Between a servo motor's housing and its power receptacle we need a hollow block where the leads can lie in loops, so that the receptacle can be pulled off and unplugged. Datum is the centre of the connection on the housing face. There the housing has a bare spot face 33 mm across and 0.3 mm deep, M3 threads on a 30 mm square, an 11 mm lead hole 6 mm below centre and an earth lug 6.5 mm above it.

The receptacle has a 39 mm square flange with a bare metal back, the same screw pattern and a 24 mm tail reaching 6 mm inward, followed by a 15 mm square plug 7 mm long. Four 2 mm leads loop round the plug at up to 13.3 mm radius. Each joint has a gasket 0.8 mm thick when squeezed, with a 33 mm opening. Block and receptacle must be earthed through the metal, and coolant kept out. It may stand 25 mm off the housing; 20,000 a year.

Die-cast A380 gives a sealed, conducting box with every hole cored, so nothing needs machining. The sides taper 1° for release, and the screw holes narrow from 4.4 to 3.4 mm.

The height is 21 mm. With the gaskets and the spot face there are 22.9 mm from receptacle flange to housing. Tail and plug use 13, which leaves 9.9 mm for the earth lug and the bends of the leads. The cavity is 30 mm across at the housing and 29 mm at the far end, enough for loops whose outside reaches 14.3 mm radius. A 3 mm lid with a hole of about 24.5 mm lets the tail through.

Rubber and paint would isolate the block. Round lands 32.7 mm across therefore reach through both gaskets, 1.1 mm toward the housing and 0.8 mm toward the receptacle. Left bare, they carry the earth and also limit the gaskets' squeeze.

The model, in build123d:

```python
"""Connector block. The origin is the centre of its gasket face, 0.8 mm off the housing face; z points away from the housing."""

from build123d import *

UP = (Align.CENTER, Align.CENTER, Align.MIN)
DOWN = (Align.CENTER, Align.CENTER, Align.MAX)
CUT = Mode.SUBTRACT
CLEAR = {3: 3.4, 4: 4.5, 5: 5.5}
BLOCK = 39
BLOCK_R = 4.5
BLOCK_H = 21
BLOCK_PITCH = 30
GASKET_SET = 0.8
SOCKET_TAIL_D = 24
BLOCK_BORE = 30
BLOCK_LID = 3
BOND_D = 33
BOND_DEPTH = 0.3


def square_of(pitch):
    return [(x * pitch / 2, y * pitch / 2) for x, y in ((-1, -1), (1, -1), (1, 1), (-1, 1))]


def outline(points, plane=Plane.XY):
    """A polygon on a plane; a third number rounds that corner."""
    with BuildSketch(plane) as sketch:
        with BuildLine():
            Polyline(*[p[:2] for p in points], close=True)
        make_face()
        for u, v, radius in (p for p in points if len(p) == 3):
            fillet(sketch.vertices().sort_by_distance((u, v, 0))[0], radius)
    return sketch.sketch


def half_section(points):
    return outline(points, Plane.XZ)


land, tail, foot, lid, top = BOND_D / 2 - 0.15, SOCKET_TAIL_D / 2 + 0.25, GASKET_SET + BOND_DEPTH, BLOCK_H - BLOCK_LID, BLOCK_H + GASKET_SET
with BuildPart() as block:
    with BuildSketch():
        RectangleRounded(BLOCK, BLOCK, BLOCK_R)
    extrude(amount=BLOCK_H, taper=1)
    Cone(land - 0.1, land, foot, align=DOWN)  # two bare lands reach through the gaskets, and earth block and receptacle
    with Locations((0, 0, BLOCK_H)):
        Cone(land, land - 0.1, GASKET_SET, align=UP)
    revolve(half_section([(0, -foot), (BLOCK_BORE / 2, -foot), (BLOCK_BORE / 2 - 0.5, lid, 1), (tail + 0.1, lid), (tail, top), (0, top)]), Axis.Z, mode=CUT)
    with Locations(*square_of(BLOCK_PITCH)):
        Cone(CLEAR[3] / 2 + 0.5, CLEAR[3] / 2, BLOCK_H, align=UP, mode=CUT)

result = block.part
```
